- Floor panel of a drone's fuselage box, behind a removable belly cover. 200 a year.
- Datum: x from the middle line, y forward from the aircraft's rearmost point.
- Side ribs: inner faces at x ±98, with slots for 24 mm tabs at y 350, 455 and 545. Rear bulkhead at y 303; firewall y 653 to 662, notched at x ±55.
- A main bulkhead stands on it at y 402 to 405.
- The tank, 110 mm wide, y 437 to 583, hangs through the panel's level and leaves downward. Full, it pushes aft with 63 N at launch.
- Packs beside the tank also leave downward.
- Cover posts, M3: (±70, 627), (±83, 470), (±78, 318).
- Fuel fittings, M6: (0, 627), (50, 627). Bracket screws, 2.9 mm: (−32, 598), (−32, 628).
- At y 324: switches 19 × 12.7 mm at x −26, 0 and 26; M8 sockets at x −45 and −61.
- A 12 mm engine-bolt washer reaches into it at x −27, on the firewall.

Almost everything here is a hole or a tab in one plane, so I laser-cut it from 3 mm plywood and varnish it against petrol. Tabs locate it in both ribs, and two keys 24 mm wide run through the firewall.

Two openings, 172 mm wide, let tank, packs and hands through. They leave rails of 12 mm, too narrow for the two cover posts at y 470, so 17 mm rounds widen the rails there.

The bar between the openings, y 398 to 436, carries the main bulkhead and stops the tank from moving aft at launch. Two tongues, 20 mm wide, reach back to y 583.5 and stop it from moving forward. The left tongue also takes the rear bracket screw.

The switches snap into windows with 0.3 mm of play. A 14 mm notch at the front clears the engine bolt's washer.

The part in CadQuery (millimetres):

```python
"""Hatch frame. Its cross bar and two tongues stop the tank both ways; its nose is keyed into the firewall."""

import math

import cadquery as cq

RIGHT, LEFT = 1, -1
HANDS = (RIGHT, LEFT)
FIREWALL_Y = 662
PLY, FIREWALL, SLOT_PLAY, T_NUT = 3, 9, 0.3, 4.2
BAY_HALF = 98
FRAME_Y = (303, 644)
OPENING_HALF, ELECTRICS_OPENING, TANK_OPENING = 86, (340, 398), (436, 618)
TANK_STOPS, FRAME_NOSE, FRAME_NOSE_TAB = (22, 42), 80, 55
FRAME_TABS = (350, 455, 545)
TAB = 24
COVER_SCREWS = [(hand * x, y) for x, y in ((70, 627), (83, 470), (78, 318)) for hand in HANDS]
CYLINDER_TILT = 25
LUG_X = 29.5
TANK = (110, 146, 64)
TANK_Y = 510
BRACKET_SCREWS = [(-32, y) for y in (598, 628)]
SWITCH_Y, SWITCH_X, SWITCH_BODY = 324, (-26, 0, 26), (19, 12.7, 17.1)
CHARGE_X = (-45, -61)
FILLER_AT = (0, 627)
VENT_AT = (50, 627)
WIDE_WASHER_5 = (5.3, 12, 1)
RIB_OUT = BAY_HALF + PLY


def patch(us, vs, r=0):
    """A plate between two values on each axis, its corners rounded by r."""
    plate = (
        cq.Workplane("XY")
        .moveTo(sum(us) / 2, sum(vs) / 2)
        .rect(max(us) - min(us), max(vs) - min(vs))
        .extrude(PLY)
    )
    return plate.edges("|Z").fillet(r) if r else plate


def about(middle, size):
    return middle - size / 2, middle + size / 2


frame = patch((-BAY_HALF, BAY_HALF), FRAME_Y)
for y in FRAME_TABS:
    frame = frame.union(patch((-RIB_OUT, RIB_OUT), about(y, TAB)))

lug_x = -LUG_X * math.cos(math.radians(CYLINDER_TILT))
frame = frame.union(patch((-FRAME_NOSE, FRAME_NOSE), (FRAME_Y[1], FIREWALL_Y - FIREWALL)))
frame = frame.cut(patch(about(lug_x, WIDE_WASHER_5[1] + 2), (FRAME_Y[1], FIREWALL_Y)))

for ys in (ELECTRICS_OPENING, TANK_OPENING):
    frame = frame.cut(patch((-OPENING_HALF, OPENING_HALF), ys, 8))

for hand in HANDS:
    frame = frame.union(patch(about(hand * FRAME_NOSE_TAB, TAB), (FRAME_Y[1], FIREWALL_Y)))
    frame = frame.union(
        patch([hand * x for x in TANK_STOPS], (TANK_Y + TANK[1] / 2 + 0.5, TANK_OPENING[1] + 5), r=3)
    )

frame = (
    frame.pushPoints(COVER_SCREWS).circle(8.5).extrude(PLY)
    .pushPoints(COVER_SCREWS).circle(T_NUT / 2).cutBlind(PLY)
    .pushPoints([FILLER_AT, VENT_AT]).circle(6.4 / 2).cutBlind(PLY)
    .pushPoints(BRACKET_SCREWS).circle(3.2 / 2).cutBlind(PLY)
    .pushPoints([(x, SWITCH_Y) for x in CHARGE_X]).circle(8.4 / 2).cutBlind(PLY)
    .pushPoints([(x, SWITCH_Y) for x in SWITCH_X])
    .rect(SWITCH_BODY[0] + SLOT_PLAY, SWITCH_BODY[1] + SLOT_PLAY)
    .cutBlind(PLY)
)

result = frame
```
